This is the pressure tube of a small air cylinder; a piston runs inside it and reed switches are strapped round it. Distances are from its mid-length, the same both ways.

- Piston: 40 mm bore, with a seal that stands at 40.7 mm before entry.
- End caps: 39.95 mm spigots, each with an O-ring at 39.3 to 41.3 mm that stands at 40.6 mm before entry.
- From 42.3 to 44.6 mm each spigot narrows at 30° to 37.3 mm. A thin fin at 44.9 mm can be folded inward over whatever lies there.
- Pressure: 0.9 MPa in use, 1.32 MPa at proof, when each cap pulls with 1.66 kN.
- A magnet in the piston must be sensed from outside.
- Damp indoor air, no paint.
- 6,000 a year.

The switches rule out magnetic steel and the damp rules out anything that needs paint, so I use drawn stainless 304 tube. It is sawn, faced, deburred, honed to 40 mm and polished. The outside is 41.3 mm, which leaves a 0.65 mm wall and a hoop stress of 1.32 × 20 / 0.65 = 41 MPa at proof.

That wall is too thin for a useful thread but rolls easily. Each end therefore bends inward at 30° from 42.4 mm and finishes at 44.5 mm, 89 mm overall, following the slope of the spigot. The cap can then leave only by stretching the neck, and the folded fin holds the neck down. The joint's strength is to be proved by test.

Before rolling, a 20° lead-in opens each mouth to 40.9 mm. The O-rings and the piston seal then meet a ramp instead of the tube's rim.

The part in FreeCAD (millimetres):

```python
"""Barrel."""

import FreeCAD as App
import Part
from FreeCAD import Vector
from math import cos, radians, tan

BORE = 40
BODY_L = 126  # between the end caps' outer shoulders, each 63 mm from the tube's mid-length
SEAL_LEAD_ANGLE = 20  # of the lead-in at each mouth
BARREL_D = 41.3
NECK_START = 20.6  # from the shoulder of the cap at that end: here the tube bends down onto the spigot's slope
NECK_END = 18.5  # from the same shoulder, under the folded fin
NECK_ANGLE = 30
BARREL_MOUTH_D = 40.9  # the lead-in of the straight tube opens wider than the fitted piston seal and O-rings
NECK_SLOPE = tan(radians(NECK_ANGLE))
NECK_WALL = (BARREL_D - BORE) / 2 / cos(radians(NECK_ANGLE))  # measured along the radius
SEAL_LEAD_SLOPE = tan(radians(SEAL_LEAD_ANGLE))
BARREL_RIM = (BARREL_D - BARREL_MOUTH_D) / 2
BARREL_LEAD_L = (BARREL_MOUTH_D - BORE) / 2 / SEAL_LEAD_SLOPE


def half_section(*corners):
    """A face through (radius, z) corners, to be revolved about Z."""
    points = [Vector(r, 0, z) for r, z in corners]
    return Part.Face(Part.makePolygon(points + points[:1]))


def neck_radius(at):
    """The outside of the barrel's rolled neck, so far from the cap's shoulder."""
    return BARREL_D / 2 - (NECK_START - at) * NECK_SLOPE


def neck_bend(diameter):
    """How far from the cap's shoulder the inside of the neck reaches this diameter."""
    return NECK_START + (diameter / 2 + NECK_WALL - BARREL_D / 2) / NECK_SLOPE


end = BODY_L / 2
rim, lead_end = neck_radius(NECK_END), NECK_END + BARREL_LEAD_L
half = [(BARREL_D / 2, end - NECK_START), (rim, end - NECK_END), (rim - BARREL_RIM / cos(radians(NECK_ANGLE)), end - NECK_END),
        (neck_radius(lead_end) - NECK_WALL, end - lead_end), (BORE / 2, end - neck_bend(BORE))]
barrel = half_section(*half, *((r, -z) for r, z in reversed(half))).revolve(Vector(0, 0, 0), Vector(0, 0, 1), 360)

result = barrel
Part.show(result)
```
